The job is to hold two robot batteries forward on their tray, and to come away by hand when they are changed.

Take the tray's top as z 0, with y running to the rear. With the foam pads at their front squeezed as intended, the batteries' rear faces stand at y 75.5. Together they are 199.5 wide, with a 3.5 gap in the middle, and weigh 7.8 kg. Behind them the tray is a tongue 176 wide that runs on to y 185, between two posts 216 apart. It has two M5 threads at x ±80, y 92. The thumb screws that we stock have a knurled head 20 across, starting 7.5 above their seat.

Worst case: the robot backs into a wall at 0.58 m/s and stops within 14 mm. Expect dry indoor air. Thirty are needed a year.

Stopping from 0.58 m/s in 14 mm is 12 m/s², so the batteries push back with 7.8 x 12 = 94 N. A plain angle takes that: the upright stands against their rear faces, and the foot lies on the tray and runs rearward, where the threads are.

I make it 176 mm wide, like the tongue, so it bears on about 86 mm of each battery. The upright is 24 mm high. Even if all the force came at its top edge, 2.1 N m on a 1.9 mm sheet gives 20 MPa, so DC01 is ample.

The foot reaches 28 mm back from the upright's middle. The thumb screws' heads then stand 4.6 mm clear of the upright, enough to turn them, and almost 10 mm of foot remains behind the holes. Plain 5.5 mm holes suit the M5 screws. One laser cut and one bend make it, and zinc plating protects it.

The part in CadQuery (millimetres):

```python
"""Battery stop. An angle on the tray that keeps the batteries pressed into the pads on its front lip."""

import cadquery as cq

SIDES = (1, -1)  # the robot's left (+x), then its right
THIN = 1.9
CLEAR = {2: 2.2, 2.5: 2.9, 3: 3.4, 4: 4.5, 5: 5.5, 6: 6.6}  # clearance holes
BATTERY = (98, 151, 95)
TRAY_LIP = 24
TONGUE_W = 176
BATTERY_STOP_FOOT = 28
BATTERY_STOP_SCREWS = [(side * 80, 92) for side in SIDES]
BEND = 1.25 * THIN  # the inner radius

y = BATTERY[1] / 2
end = y + THIN / 2 + BATTERY_STOP_FOOT
stop = (
    cq.Workplane("YZ", origin=(-TONGUE_W / 2, 0, 0))
    .polyline([(y, 0), (end, 0), (end, THIN), (y + THIN, THIN), (y + THIN, TRAY_LIP), (y, TRAY_LIP)])
    .close()
    .extrude(TONGUE_W)
)
stop = stop.edges(cq.selectors.NearestToPointSelector((0, y, 0))).fillet(BEND + THIN)
stop = stop.edges(cq.selectors.NearestToPointSelector((0, y + THIN, THIN))).fillet(BEND)
stop = (
    stop.copyWorkplane(cq.Workplane("XY", origin=(0, 0, THIN)))
    .pushPoints(BATTERY_STOP_SCREWS)
    .hole(CLEAR[5])
)

result = stop
```
